A wind turbine's charge controller hangs on an outside wall above its battery. This part holds it there. Measure from the middle of the controller's back.

The back is flat, 138 mm wide and 183 mm high. It has four blind M4 threads, 10 mm deep, 36 mm to either side and 64 mm above and below the middle. Towards the front, 46 mm out, the case grows to 140 by 185 mm. Two cable glands, 28 mm across, point down from its lower side, 20 mm left and right of the middle.

The controller comes to the site with this part already attached. The customer then drives four 5 mm screws into the wall from the front, without opening the case. Controller and cables weigh about 2 kg. Some 17 W of heat has to leave through the case. Expect rain and -20 to 40 °C. Yearly need: 4,000.

With only 20 N to carry, access and flush screw heads decide the shape, not strength. A flat plate does the job, laser cut from 3 mm 5052 aluminium and powder coated. It does not rust, and it helps to spread the controller's 17 W.

The plate is as wide as the case, 140 mm, but 225 mm high, so it stands out 20 mm above and below the case's front edge. The four 5.5 mm wall holes, 114 by 205 mm apart, lie 10 mm beyond that edge. A screwdriver reaches them straight past the closed case, and they are well to the side of the glands.

The case screws go in from behind, on 72 by 128 mm. Their 9 mm countersinks are 2.25 mm deep and take the heads flush, so the plate lies flat on the wall. A 2 mm sheet would be thinner than the countersink. An M4 × 12 screw then reaches 9 mm into the 10 mm threads.

The model, in build123d:

```python
"""Controller bracket."""

from build123d import *

BOX_W = 140
BOX_CORNER = 7
BOX_SCREW_X = 36
BOX_SCREW_Y = 64
BRACKET_W, BRACKET_L, BRACKET_T, BRACKET_SINK_D = BOX_W, 225, 3, 9
WALL_SCREW_X, WALL_SCREW_Y, WALL_SCREW = 57, 102.5, 5  # the site's screws
BOX_THREAD = 4
CLEAR = {3: 3.2, 4: 4.5, 5: 5.5, 6: 6.6}  # clearance holes, ISO 273


def facing_down(z):
    return Plane((0, 0, z), x_dir=(1, 0, 0), z_dir=(0, 0, -1))


with BuildPart() as bracket:
    with BuildSketch():
        RectangleRounded(BRACKET_W, BRACKET_L, BOX_CORNER)
        with GridLocations(2 * WALL_SCREW_X, 2 * WALL_SCREW_Y, 2, 2):
            Circle(CLEAR[WALL_SCREW] / 2, mode=Mode.SUBTRACT)
    extrude(amount=-BRACKET_T)
    with Locations(facing_down(-BRACKET_T)), GridLocations(2 * BOX_SCREW_X, 2 * BOX_SCREW_Y, 2, 2):
        CounterSinkHole(CLEAR[BOX_THREAD] / 2, BRACKET_SINK_D / 2, counter_sink_angle=90)

result = bracket.part
```
